At each corner of a 100 kg carrier's frame, a support has to hold a swivel castor by its top plate, 76 x 76 x 3, with four M8 screws on 60 x 60 driven from below. All sizes run from the swivel axis and the top plate's upper face. The frame's base plate lies 68 mm below and has a 142 mm round opening on the axis; it offers a footing only on the two sides that face the vehicle's middle. A 25 mm square post stands on the support, 20 mm off the axis, lengthwise toward the middle. Castor and fork sweep a 67.5 mm radius. The floor pushes up with at most 1,100 N, 30 mm off the axis in any direction. One shape should serve all four corners, 480 a year, indoors.

The post takes most of the push straight up, but the wheel's contact wanders round the axis and tries to tilt the support. I add two legs at right angles, down to the base plate on the two sides with a footing.

It is one laser blank of 5 mm S235: an 84 mm square with two 56 mm wide arms folded down 68 mm, at an inner radius of 6. The legs' inner faces stand 75 mm from the axis, which clears the sweep by 7.5 mm and lands them 4 mm outside the base plate's opening.

The blank is symmetrical about its diagonal. Turned by 90 degrees from corner to corner, it always has its legs toward the middle, so there are no left and right versions. Four 10.5 mm holes centre the collars of M8 weld nuts on top, so the screws go in from below without a spanner on the nut.

CAD program (OpenSCAD, mm):

```openscad
// Castor seat. The underside is z = 0, on the swivel axis; the legs stand at -x and -y.

$fn = 96;

BASE_Z = 28;
BASE_T = 4;
BASE_TOP = BASE_Z + BASE_T;
CASTOR_H = 100;
CASTOR_HX = 60;
CASTOR_HY = 60;
WELD_NUT_HOLE = 10.5;
SEAT_T = 5;
SEAT_R = 6;
SEAT_W = 84;
SEAT_LEG = 56;
SEAT_CORNER = 5;
SEAT_REACH = 75;  // reach: from the swivel axis to the inside of a leg
eps = 0.01;

function grid(pitch_x, pitch_y) =
    [for (j = [-1, 1], i = [-1, 1]) [i * pitch_x / 2, j * pitch_y / 2]];

CASTOR_HOLES = grid(CASTOR_HX, CASTOR_HY);

function arc(centre, r, from, to) =
    let (steps = $fn / 4)
    [for (i = [0:steps])
        let (a = from + (to - from) * i / steps)
        centre + r * [cos(a), sin(a)]];

// The section of a bent sheet, from the swivel axis out to the leg and down to its foot.
module folded(thickness, radius, reach, foot) {
    bend = [radius - reach, -radius];
    polygon(concat(
        [[0, 0], [0, thickness]],
        arc(bend, radius + thickness, 90, 180),
        [[-reach - thickness, foot], [-reach, foot]],
        arc(bend, radius, 180, 90)
    ));
}

foot = BASE_TOP - CASTOR_H;

difference() {
    union() {
        linear_extrude(SEAT_T)
            offset(r = SEAT_CORNER)
                square(SEAT_W - 2 * SEAT_CORNER, center = true);
        for (turn = [0, 90])
            rotate([90, 0, turn])
                linear_extrude(SEAT_LEG, center = true)
                    folded(SEAT_T, SEAT_R, SEAT_REACH, foot);
    }
    for (p = CASTOR_HOLES)
        translate([p[0], p[1], -eps])
            cylinder(h = SEAT_T + 2 * eps, d = WELD_NUT_HOLE);
}
```
